A gripper's fixed jaw hangs from its top plate, and gripping bends that corner open with 570 N m. Two ribs, one near each edge, are to stiffen it; 240 a year.

Datum is the inside corner, x forward under the plate, y down the jaw. Plate (140 mm wide) and jaw (130) are 15 mm thick and run to x = 305 and y = 325. A 94 mm square air cylinder lies between the ribs, its axis at y = 80. From its side stick a 12 mm fitting at x = 9 and a 20 mm valve at x = 82. A tapped hole for an M10 screw comes through the plate at x = 90, 58 mm off the middle. A carriage 112 mm wide slides between the ribs. The moving jaw, 130 mm wide, passes under them with its top at y = 39. The gripped unit reaches up to y = 180.

Strength is not the trouble: the 15 mm plate alone would carry 570 N m at about 110 MPa. It would flex, though, and the jaw's tip would spread by millimetres. Two ribs 36 mm deep make the plate about eight times as stiff, with some 70 MPa at their edge. That depth leaves 3 mm to the moving jaw.

Down the jaw the rib is 50 mm deep, short of the valve at x = 82, and ends at y = 160, above the gripped unit. At 6 mm thick and flush with the jaw's edges, the pair leaves 3 mm a side for the carriage.

A notch 22 mm wide and 22 deep passes the cylinder's fitting, and a half-round of 11 mm radius clears the M10 hole. The inner corner has a 20 mm radius, since the stress turns there. The outer corner is cut off by 8 mm to clear the weld between plate and jaw. All of it is one laser cut in S235.

CAD program (CadQuery, mm):

```python
"""Frame rib. In the corner between the gripper's top (along x) and the fixed jaw (along y); its notches pass the cylinder's fitting and a tool screw."""

import cadquery as cq

FIXED_JAW_Y = -90
GRIPPER_BACK = 215
GRIP_Z = 80
RIB_T = 6
RIB_TIP = 8
FRAME_RIB_TOP = 36
FRAME_RIB_LEG = 50
RIB_H = 160
RIB_NOTCH = 22

end = GRIPPER_BACK - FIXED_JAW_Y - 10
rib = (
    cq.Workplane("XY")
    .polyline([
        (0, RIB_TIP), (RIB_TIP, 0), (end, 0), (end, RIB_TIP), (end - 90, FRAME_RIB_TOP), (FRAME_RIB_LEG, FRAME_RIB_TOP),
        (FRAME_RIB_LEG, GRIP_Z + RIB_NOTCH), (RIB_TIP, RIB_H), (0, RIB_H)])
    .close()
    .extrude(RIB_T)
    .edges(cq.selectors.NearestToPointSelector((FRAME_RIB_LEG, FRAME_RIB_TOP, RIB_T / 2)))
    .fillet(20)
)
notches = (
    cq.Workplane("XY")
    .pushPoints([(0, GRIP_Z)])
    .slot2D(2 * RIB_NOTCH, RIB_NOTCH)
    .extrude(RIB_T)
    .pushPoints([(-FIXED_JAW_Y, 0)])
    .circle(RIB_NOTCH / 2)
    .extrude(RIB_T)
)

result = rib.cut(notches)
```
